- Holds one tilt bearing of a camera head in a steel arm; the head is already in place when it is fitted from outside.
- Datum: tilt axis and the arm's outer face, z outward, mm.
- Arm: 2 thick, bore 25 H7 open to the top by a 14 slot, M3 threads 18 in front of and behind the axis.
- Bearing: 12 × 21 × 5, from z −3.5 to 1.5; its outer ring is 15.4 inside. A 14.5 hub passes out through the middle.
- On one arm a pulley turns outside, from z 0.8, rim 23 inside radius. Its 9° stop finger sweeps radius 17 to 23.5, z 2.8 to 5.8, and must be stopped 62° either side of straight down.
- Loads: 35 N radial, 50 N axial, 3 N m on the stop.
- Two per camera, one design for both arms: 40,000 a year.

A small part with a seat, a flange and stops, wanted 40,000 times, is a moulding. I use glass-filled PBT for stiffness and bore the seat afterwards to 20.95 mm, so that it grips the 21 mm bearing.

The arm's reamed bore must do the centring. A 24.9 mm spigot enters it, with a tapered lead to find the hole. The screw holes are 3.6 mm, loose on M3, so the screws only clamp. Outside the seat a lip with an 18 mm opening backs the outer ring against the 50 N, clear of the inner ring and the hub.

The flange is 44 mm across and 2 mm thick, which leaves 1 mm inside the pulley's rim. Two 9° lugs stand on it at 71° either side of straight down, so the finger's middle stops at 62°. They rise to 4.8 mm and overlap the finger by 2 mm. The 3 N m makes 155 N on 9.6 mm², or 16 MPa.

The model, in CadQuery:

```python
"""Bearing housing."""

import math
import cadquery as cq

STOP_IN = 17
STOP_OUT = 21.8
STOP_SPAN = 9
STOP_TOP = 4.8
BEARING_W = 5
TILT_DOWN, TILT_UP = 32, 92
FRAME_X = 56
TILT_BEARING_D = 21
BEARING_X = 52.5
CUP_D = 25
HOUSING_D = 44
HOUSING_T = 2
TILT_SEAT_D, CUP_MOUTH = TILT_BEARING_D - 0.05, BEARING_X - FRAME_X
PILOT_PLAY = 0.1
PILOT_LEAD = 0.5
HOUSING_SCREWS, HOUSING_CLEAR = [(0, -18), (0, 18)], 3.6  # coarse holes, so that the spigot alone centres the housing


def polar(r, *angles):
    return [(r * math.cos(math.radians(a)), r * math.sin(math.radians(a))) for a in angles]


def turned(profile):
    """A solid of revolution from (radius, place along the axis)."""
    return cq.Workplane("XZ").polyline(profile).close().revolve(360, (0, 0, 0), (0, 1, 0))


def lug(angle, reach=STOP_OUT, span=STOP_SPAN):
    """A stop. Its flanks point at the axis, so that two stops meet flat."""
    left, right = angle - span / 2, angle + span / 2
    corners = polar(STOP_IN, right, left) + polar(reach, left, right)
    return cq.Workplane("XY").polyline(corners).close().extrude(STOP_TOP)


spigot = (CUP_D - PILOT_PLAY) / 2
housing = (
    cq.Workplane("XY")
    .circle(HOUSING_D / 2)
    .pushPoints(HOUSING_SCREWS)
    .circle(HOUSING_CLEAR / 2)
    .extrude(HOUSING_T)
    .union(turned([(0, CUP_MOUTH), (spigot - PILOT_LEAD, CUP_MOUTH), (spigot, CUP_MOUTH + 2 * PILOT_LEAD), (spigot, HOUSING_T + 1), (0, HOUSING_T + 1)]))
    .faces("<Z")
    .workplane(origin=(0, 0, 0))
    .cboreHole(TILT_BEARING_D - 3, TILT_SEAT_D, BEARING_W)
)
for side in (-1, 1):
    housing = housing.union(lug(side * ((TILT_UP + TILT_DOWN) / 2 + STOP_SPAN)))

result = housing
```
